Each folding arm of a multicopter is locked by a small sprung hook, and this pin is the hook's pivot.

- The pin passes through two cheeks of a hinge base, 43 mm over their outer faces, with 5 mm reamed holes in line.
- Between them, in the middle, turns the hook: 8 mm wide, with a 5 mm bore, in a slot of 8.1 mm.
- Cheeks and hook are anodised aluminium, whose skin is hard and abrasive.
- The hook holds the arm's weight. In a 3 g landing that puts about 190 N on the pin's middle.
- It turns 20 degrees at most, by finger, at every fold, and runs dry outdoors.
- It has to go in from one side, stay in under vibration, and come out again for service.
- 360 a year.

Strength hardly matters here: 190 N over two sections of 19 mm² is 5 MPa of shear. Wear matters more, because the pin runs dry against anodised bores. I turn it from stainless 420, harden it to 48 HRC and grind the shank to 4.96 mm, so it slides into the 5 mm holes with little shake.

An 8 mm head, 2 mm thick, stops it on one cheek. On the other side a groove takes a size 4 retaining clip. The groove starts 43.05 mm from the head, just past the cheek, so the pin floats only about 0.1 mm. The clip pulls off for service.

The tip runs 1.5 mm beyond the groove, which leaves a full shoulder for the clip, and has a 0.3 mm lead-in to find the second cheek.

The model, in build123d:

```python
"""Latch pin. Grooved for a DIN 6799 clip, size 4"""

from build123d import *

LEAD_IN = 0.3
FOLD_PIN = 5
LATCH_PIN_HEAD = (8, 2)
BASE_W = 43


def turned(profile):
    """A solid of revolution about z from (radius, z) points."""
    with BuildPart() as part:
        with BuildSketch(Plane.XZ):
            Polygon(*profile, align=None)
        revolve(axis=Axis.Z)
    return part.part


PIN_GROOVE = -BASE_W - 0.05


def latch_pin_shank(stock=0.0):
    """The ground length of the pin, from its lead-in to its head, as (radius, z)."""
    r = FOLD_PIN / 2 - 0.02 + stock
    return [(r, PIN_GROOVE - 2.25 + LEAD_IN + stock), (r, 0)]


stock = 0.0

((r, start), _), head, tip = latch_pin_shank(stock), LATCH_PIN_HEAD[0] / 2, PIN_GROOVE - 2.25
groove = [(r, PIN_GROOVE - 0.75), (2, PIN_GROOVE - 0.75), (2, PIN_GROOVE), (r, PIN_GROOVE)]

result = turned([(0, tip), (r - stock - LEAD_IN, tip), (r, start), *groove, (r, 0), (head, 0), (head, LATCH_PIN_HEAD[1]), (0, LATCH_PIN_HEAD[1])])
```
